- Crosspiece near the top of a stacker's ram: it joins the two mast uprights, anchors both lifting chains and steadies the ram.
- Datum: the ram's axis; u forward, y across.
- The uprights' front faces are at u = 41.5, from y = 250 to 304 on each side. The tie joins them there.
- Chains pull straight up with 10.5 kN each at u = 58.5, y = ±107, through M16 anchor bolts with nuts above and below.
- The ram barrel, 76 mm in diameter, goes in from behind. A clamp holds it with two M8 screws along u, at y = ±52.
- An energy chain's end sits on top with two M4 screws at u = 51 and 63, y = 175.
- A housing wall stands at u = 95; don't touch it.
- 200 a year.

The tie is a beam across the uprights with two upward pulls. Between the chains the moment is 10.5 kN × 168 mm = 1.76 kN m.

It lies flat, flame-cut from 38.1 mm S355. The weakest section is in the middle, where the ram's seat leaves 53 mm of width: 1.76 kN m / 12,800 mm³ = 138 MPa. At 25.4 mm thickness it would be about 310, close to yield.

The front edge is at u = 91, 4 mm off the wall. Outside the chains the tie is 49.5 mm wide and lies on the uprights' faces for welding. Between them it grows a nose back to the ram's axis, with a half-round seat, so the barrel can be put in and taken out from behind. The clamp's M8 threads run into that nose at mid-thickness, where bending stress is least. Anchor holes are 17.5 mm.

CAD program (OpenSCAD, mm):

```openscad
// Mast tie. x runs rearward, with the ram's axis at x = -155, so u = -155 - x; y runs to the right as one looks forward; z = 0 is the underside.

$fn = 96;
eps = 0.01;

T38 = 38.1;
PITCH = [[4, 0.7], [8, 1.25]];  // ISO metric coarse
TAP_DRILL = [[4, 3.3], [8, 6.8]];
CLEAR_16 = 17.5;  // ISO 273 medium
SIDES = [-1, 1];
CARRIER = [-180, 175];
CARRIER_SCREWS = [[26, 0], [38, 0]];
RAIL = [127, 53.975, 19.05];
RAIL_X = -133;
RAIL_Y = 250;
RAIL_FRONT = RAIL_X - RAIL[0] / 2;
RAIL_OUT = RAIL_Y + RAIL[1];
TIE_X = -246;
RAM_X = -155;
RAM_D = 76;
YOKE_SCREW = 52;
SHEAVE_W = 50;
SHEAVE_Y = 82;
TREAD_D = 102;
CHAIN_GROOVE = [for (s = SIDES) SHEAVE_W / 2 + s * 13.5];  // sides of the sheave's groove, from the sheave's inner face
CHAIN_H = 15;  // height of leaf chain BL 544
CHAIN_Y = SHEAVE_Y + (CHAIN_GROOVE[0] + CHAIN_GROOVE[1]) / 2;
CHAIN_R = (TREAD_D + CHAIN_H) / 2;

function xy(c) = [c[0], c[1]];
function unit(v) = v / norm(v);

// Points of an arc of radius r that rounds the corner at here, between its neighbours.
function rounded(before, here, after, r) =
    let (
        back = unit(before - here),
        on = unit(after - here),
        half = acos(back * on) / 2,
        centre = here + unit(back + on) * r / sin(half),
        start = here + back * r / tan(half) - centre,
        turn = sign(cross(on, back)) * (180 - 2 * half),
        n = ceil($fn * abs(turn) / 360)
    )
    [for (i = [0:n])
        let (a = turn * i / n)
        centre + [start[0] * cos(a) - start[1] * sin(a), start[0] * sin(a) + start[1] * cos(a)]];

// A flat face through corners [x, y], or [x, y, radius] where they are rounded.
module contour(corners) {
    n = len(corners);
    polygon([for (k = [0:n - 1])
        let (c = corners[k])
        each len(c) > 2
            ? rounded(xy(corners[(k + n - 1) % n]), xy(c), xy(corners[(k + 1) % n]), c[2])
            : [c]]);
}

function about_x(corners) = concat(corners,
    [for (k = [len(corners) - 1:-1:0])
        let (c = corners[k])
        len(c) > 2 ? [c[0], -c[1], c[2]] : [c[0], -c[1]]]);

// Blind tapped hole along +z from its mouth, drilled three pitches deeper.
module blind_thread(d, depth) {
    core = lookup(d, TAP_DRILL) / 2;
    deep = depth + 3 * lookup(d, PITCH);
    rotate_extrude()
        polygon([[0, -eps], [d / 2, -eps], [d / 2, depth], [core, depth], [core, deep], [0, deep + core / tan(59)]]);
}

module tie() {
    difference() {
        linear_extrude(T38)
            difference() {
                contour(about_x([
                    [TIE_X, RAIL_OUT - 4, 10],
                    [RAIL_FRONT, RAIL_OUT - 4],
                    [RAIL_FRONT, 150, 30],
                    [RAM_X, YOKE_SCREW + 16]
                ]));
                translate([RAM_X, 0])
                    circle(d = RAM_D);
                for (s = SIDES)
                    translate([RAM_X - CHAIN_R, s * CHAIN_Y])
                        circle(d = CLEAR_16);
            }
        for (s = SIDES)
            translate([RAM_X, s * YOKE_SCREW, T38 / 2])
                rotate([0, -90, 0])
                    blind_thread(8, 18);
        for (screw = CARRIER_SCREWS)
            translate([CARRIER[0] - screw[0], CARRIER[1], T38])
                rotate([180, 0, 0])
                    blind_thread(4, 10);
    }
}

tie();
```
